On a tilting cassette cradle, the left arm stands above the platform and needs a foot that also stops the cradle when it lies back. From the tilt axis, with the arm upright, the platform's top is 14 mm up and its front edge level with the axis; the arm begins 26 mm up as an angle, 62 to 89 mm from the centre plane, with a 4 mm web whose front is 17 mm before the axis and a flange whose inner face is 81 mm from centre, along which the cassette's foot slides down to the platform. After 90° of tilt the part meets a fixed bar, 14 mm before the axis, 9 to 19 mm below it and out to 102 mm from centre, with 146 N; a hinge bar under the platform is tied to it 19 mm behind the axis and 95 mm from centre, a guide starts at 26 mm behind, a link passes 108.9 mm from centre, and we need 100 a year.

The hinge bar's screw, 95 mm from centre, lies 6 mm outside the arm, so the foot is its own piece. An arm in one with it would need a blank 46 mm wide over its whole length instead of 27 mm.

It is milled from aluminium, 12 mm high to fill the gap between platform and arm. It reaches 17 mm in front of the platform, and the last 8 mm of that underside lands on the fixed bar. Bending there is about 146 N × 13 mm / 636 mm³ = 3 MPa.

In plan it repeats the arm's angle, with the flange face set back 0.5 mm, so the cassette's foot meets no step on the way down.

All screws come from below. Two M3 screws go up into the arm from the overhang, with heads sunk 3.5 mm so that they never touch the bar. Two M4 screws pass through platform and foot into the arm, and a blind M4 thread takes the hinge bar's screw.

CAD program (CadQuery, mm):

```python
"""Left arm foot. An angle like its arm, so that the cassette's foot runs on down to the seat.
x runs back from the tilt axis, y out from the centre plane, and z up from the platform's top, 14 mm above the axis."""

import cadquery as cq

PITCH = {3: 0.5, 4: 0.7, 5: 0.8, 6: 1, 8: 1.25, 10: 1.5}  # metric coarse threads
CLEAR = {3: 3.4, 4: 4.5, 5: 5.5, 6: 6.6, 8: 9}  # clearance holes to ISO 273
CAP_HEAD = {3: 5.5, 4: 7, 5: 8.5, 6: 10}
STAGE_TOP = 14
KNUCKLE_HOLE = (19, 95)
FOOT_X, FOOT_Y, FOOT_TOP, FOOT_SINK, FOOT_HOLES = (-17, 24), (62, 108), 26, 3.5, [(6, 85), (17, 85)]
FOOT_RELIEF, FOOT_RELIEF_R = 0.5, 3.5
ARM_Y = (62, 89)
ARM_WEB = 4
ARM_FLANGE = 8
ARM_HOLES = [(-12, 86), (-3, 86)]


def holes(body, points, d, depth):
    return body.pushPoints(points).circle(d / 2).cutBlind(depth)


def blind_threads(body, points, m, engaged):
    """Tapped 1.5 pitches past the screw's tip, and drilled 1.5 further."""
    body = holes(body, points, m, engaged + 1.5 * PITCH[m])
    return holes(body, points, m - PITCH[m], engaged + 3 * PITCH[m])


def counterbores(body, points, m, depth, sunk):
    body = holes(body, points, CLEAR[m], depth)
    return holes(body, points, CAP_HEAD[m] + 1, sunk)


(x0, x1), (y0, y1), high = FOOT_X, FOOT_Y, FOOT_TOP - STAGE_TOP
web, flange = x0 + ARM_WEB, ARM_Y[1] - ARM_FLANGE + FOOT_RELIEF

foot = (
    cq.Workplane("XY")
    .polyline([(x0, y0), (web, y0), (web, flange), (x1, flange), (x1, y1), (x0, y1)])
    .close()
    .extrude(high)
    .edges(cq.selectors.NearestToPointSelector((web, flange, high / 2)))
    .fillet(FOOT_RELIEF_R)
    .edges("|Z and <Y")
    .fillet(1)
    .edges("|Z and (>X or >Y)")
    .fillet(2)
)
foot = counterbores(foot, ARM_HOLES, 3, high, FOOT_SINK)
foot = holes(foot, FOOT_HOLES, CLEAR[4], high)
foot = blind_threads(foot, [KNUCKLE_HOLE], 4, 8)

result = foot
```
